Rain must not get in where a generator canopy's roof meets its end walls. A sponge strip, 12 mm wide and 3 mm thick, seals that joint, and the roof squeezes it to 2 mm. In the middle of the wall a rail carries the strip. Design what carries it from there to the eaves, at each of the four corners.

Heights are from the ground, widths from the centre line, depths from the wall's outer face. The wall is 2 mm thick. Its upper edge is level at 1,246 mm from width 305 to 422, then falls at 45° to width 470. The strip lies between depths 1 and 13 and follows this edge. At width 305 the wall turns inward into a jamb, with an inner bend radius of 2 mm. The rail beyond it is 28 mm deep, also at height 1,246.

The only load is the strip's squeeze, as the roof is drawn down elsewhere. That makes 1,200 a year.

The strip is 12 mm wide, but the wall's edge offers it only 1 mm. It needs a shelf flush with that edge, following the same line.

I make it from 2 mm DC01, laser cut and bent once by 45°. The level leg runs from the jamb to width 422, and the sloping leg down to the wall's edge at 470. The piece is 26 mm wide, so from the wall's inner face it reaches depth 28, level with the rail. The strip ends at 13, which leaves room for sticking it on slightly out of line.

The two corners at the jamb are rounded to 2.5 mm. One of them has to clear the 2 mm radius inside the wall's bend, or the ledge would not lie against both faces. Rounding both makes the piece symmetrical, so the same part fits all four corners.

It is welded to the wall and powder coated. Sealer closes the small gaps left at the jamb.

The model, in FreeCAD:

```python
"""Gable ledge. Carries the seal's seat on from the end rail to the eaves. Seam sealer fills the corner reliefs where the two meet.

y is the width and z the height. x runs along the depth, from the middle of the ledge: x = 0 is at depth 15."""

import math
import FreeCAD as App
import Part
from FreeCAD import Vector

HALF = 475
HEIGHT = 1250
SHEET = 2
TAB = 28
CHAMFER = 53
ROOF_IN = HEIGHT - SHEET
ROOF_GAP = 2
ROOF_SEAT = ROOF_IN - ROOF_GAP
END_HALF = 303

ROOF_BREAK = CHAMFER - SHEET * (2 - math.sqrt(2))  # the chamfer on the roof's inside
SEAT_HALF, GABLE_EDGE = HALF - ROOF_BREAK - ROOF_GAP * (math.sqrt(2) - 1), HALF - 2.5 * SHEET


def on_slope(y):
    """A point of the seals' seat under the roof's chamfer."""
    return y, ROOF_SEAT + SEAT_HALF - y


half = (TAB - SHEET) / 2
end = END_HALF + SHEET

# Inner bend radii are one thickness
bend = Vector(-half, SEAT_HALF - 2 * SHEET * math.tan(math.pi / 8), ROOF_SEAT - 2 * SHEET)
ways = [Vector(0, math.sin(a), math.cos(a)) for a in (0, math.pi / 8, math.pi / 4)]
outer = [bend + way * (2 * SHEET) for way in ways]
inner = [bend + way * SHEET for way in ways]

edge_top = Vector(-half, *on_slope(GABLE_EDGE))
edge_under = edge_top - ways[2] * SHEET
end_top = Vector(-half, end, ROOF_SEAT)
end_under = Vector(-half, end, ROOF_SEAT - SHEET)

section = Part.Wire([
    Part.LineSegment(end_top, outer[0]).toShape(),
    Part.Arc(*outer).toShape(),
    Part.LineSegment(outer[2], edge_top).toShape(),
    Part.LineSegment(edge_top, edge_under).toShape(),
    Part.LineSegment(edge_under, inner[2]).toShape(),
    Part.Arc(inner[2], inner[1], inner[0]).toShape(),
    Part.LineSegment(inner[0], end_under).toShape(),
    Part.LineSegment(end_under, end_top).toShape(),
])
piece = Part.Face(section).extrude(Vector(2 * half, 0, 0))

# upright corners at the end rail
corners = [e for e in piece.Edges
           if abs(e.CenterOfMass.y - end) < 0.01 and abs(e.CenterOfMass.x) > half - 0.01]
piece = piece.makeFillet(SHEET + 0.5, corners)

result = piece
Part.show(result)
```
